We need the roof of a racing quadcopter. The pilot straps a battery on it, and sometimes an action camera, 280 g together. In a hard climb they press down with 20 N.

It sits on eight 5 mm posts with M3 threads in their ends. From the centre of the craft, x across and y toward the tail, they stand at (±15.25, -59.5), (±15.25, -33.5), (±15.25, 33.5) and (±10, 63) mm. An antenna jack with a 6.35 mm thread comes up through the roof at (0, 61); its washer is 10 mm across. The battery strap is 20 mm wide, goes right round the roof near the middle and must not creep along it. A video transmitter, 22 × 32.8 mm, is taped underneath, centred at y 28. The nose must leave room over a camera, 19 mm wide, that tilts between the front posts about a pivot at y -66, 15 mm below the roof.

Propeller tips pass 26 mm from the centreline at the nose, below roof level. It is used outdoors, and 2,000 are made a year.

The load case is 20 N on the 67 mm span between the middle posts. With 1.52 mm 7075-T6 sheet, 35 mm wide, the stress is 20 × 67/4/(35 × 1.52²/6) = 25 MPa and the sag under 0.2 mm. Thicker sheet would only add mass at the top of the craft.

The outline is 132.5 × 40.5 mm. Between y -11 and +11 it narrows to 35 mm, and the shoulders at each end of this waist stop the strap from creeping. The transmitter sets their place, as it starts at y 11.6. Shoulders at y -18.3 and +18.3 would leave 30 mm of the waist for the 20 mm strap, which could creep 10 mm and would then push on the transmitter before it met the rear shoulders. At y -11 and +11 they leave the strap 2 mm of play at most, and it stays off the transmitter.

The post holes are 3.2 mm and the antenna hole 6.5 mm. The jack's washer clears the tail screws' heads by about 2 mm. A rounded notch, 12 mm deep, opens the nose.

Laser cutting gives the whole shape in one flat pass. The plate is then tumbled, because the strap bears on its edges, and anodised.

CAD program (OpenSCAD, mm):

```openscad
// Top plate.

$fn = 96;

M3_CLEAR = 3.2;
TOP_T = 1.52;
STACK = 30.5 / 2;  // the standard 30.5 square of flight boards
NOSE_Y = -59.5;
BAY_Y = 33.5;
TAIL_Y = 63;
TAIL_X = 10;
STANDOFFS = [
    for (p = [[STACK, NOSE_Y], [STACK, -BAY_Y], [STACK, BAY_Y], [TAIL_X, TAIL_Y]], s = [1, -1])
        [s * p.x, p.y]
];
EAR = 5;  // plate round a standoff's screw
BODY_X = STACK + EAR;
// clears the camera
NOTCH_X = 11.2;
NOTCH_Y = -52.5;
NOTCH_R = 10;
// seats the 20 mm battery strap, ahead of the transmitter at y 11.6
WAIST_X = 17.5;
WAIST_Y = 11;
WAIST_RAMP = 2.5;
SMA_Y = 61;
SMA_HOLE = 6.5;

// The corners of one side, then their mirror images.
function both_sides(half) = concat(
    half,
    [for (k = [len(half) - 1 : -1 : 0]) [-half[k][0], half[k][1], half[k][2]]]
);

function heading(from, to) = atan2(to[1] - from[1], to[0] - from[0]);

// The points of a bend of radius r at a corner, turning from heading come by turn degrees.
function bend(at, r, come, turn) =
    let (
        side = sign(turn),
        reach = r * tan(abs(turn) / 2),
        start = at - reach * [cos(come), sin(come)],
        centre = start + side * r * [-sin(come), cos(come)],
        steps = max(1, ceil($fn * abs(turn) / 360))
    )
    [for (i = [0 : steps])
        let (a = come + turn * i / steps)
        centre + side * r * [sin(a), -cos(a)]];

// A plate's outline through [x, y, radius] corners.
module rounded_outline(corners) {
    n = len(corners);
    polygon([
        for (k = [0 : n - 1])
            let (
                c = corners[k],
                come = heading(corners[(k + n - 1) % n], c),
                go = heading(c, corners[(k + 1) % n]),
                turn = atan2(sin(go - come), cos(go - come))
            )
            each bend([c[0], c[1]], c[2], come, turn)
    ]);
}

NOSE_CORNERS = [
    [NOTCH_X - 2.6, NOTCH_Y, NOTCH_R],
    [NOTCH_X, NOSE_Y - EAR, 4],
    [BODY_X, NOSE_Y - EAR, EAR]
];
TAIL_CORNER = [TAIL_X + EAR - 0.7, TAIL_Y + EAR, EAR];

waist = [
    [BODY_X, -WAIST_Y - WAIST_RAMP, 2],
    [WAIST_X, -WAIST_Y, 2],
    [WAIST_X, WAIST_Y, 2],
    [BODY_X, WAIST_Y + WAIST_RAMP, 2]
];

module plate() {
    linear_extrude(height = TOP_T)
        difference() {
            rounded_outline(both_sides(concat(
                NOSE_CORNERS, waist, [[BODY_X, BAY_Y + 1, EAR], TAIL_CORNER]
            )));
            for (p = STANDOFFS)
                translate(p) circle(d = M3_CLEAR);
            translate([0, SMA_Y]) circle(d = SMA_HOLE);
        }
}

plate();
```
